On each side of a mahogany instrument box, a plate lies between the 12 mm wall and a swinging handle; 500 are needed a year, for use in sea air. Measured from the midpoint between the handle's two posts, the posts' M4 shanks pass through at 35 mm left and right and seat on 10.5 mm faces, and a brass pivot bush with an 8 mm spigot, 2 mm above the midpoint, must be fixed in it for good. The raised handle stops against it with two heels, 24 to 29.5 mm out on each side and up to 5 mm above the post line, each pressing with up to 200 N; when lowered, the handle's bar rests on the wood from 18 mm below that line.

A heel of about 5 × 5 mm pressing with 200 N would put some 8 MPa straight on the mahogany, enough to dent it across the grain. A 1.5 mm brass plate under both heels spreads that load, and ties posts and pivot bush together at fixed distances.

The outline is a slot shape, 88 × 18 mm, with its round ends centred on the posts. That leaves 3.75 mm of plate round each 10.5 mm seat, and the lower edge, 9 mm down, stays well clear of the hanging bar. The post holes are 4.3 mm. The bush's hole is 8.1 mm, a gap that solder fills, and brass to brass solders easily. The plate is flat, so it is simply cut from sheet with all its holes.

CAD program (CadQuery, mm):

```python
"""Handle plate."""

import cadquery as cq

FITTING = 1.5
POST_X = 35
POST_Z = 78
GIMBAL_Z = 80
BUSH_SPIGOT = 8

result = (
    cq.Workplane("XY")
    .slot2D(2 * POST_X + 18, 18)
    .extrude(FITTING)
    .faces(">Z")
    .workplane(origin=(0, 0, 0))
    .pushPoints([(-POST_X, 0), (POST_X, 0)])
    .hole(4.3)
    .pushPoints([(0, GIMBAL_Z - POST_Z)])
    .hole(BUSH_SPIGOT + 0.1)
)
```
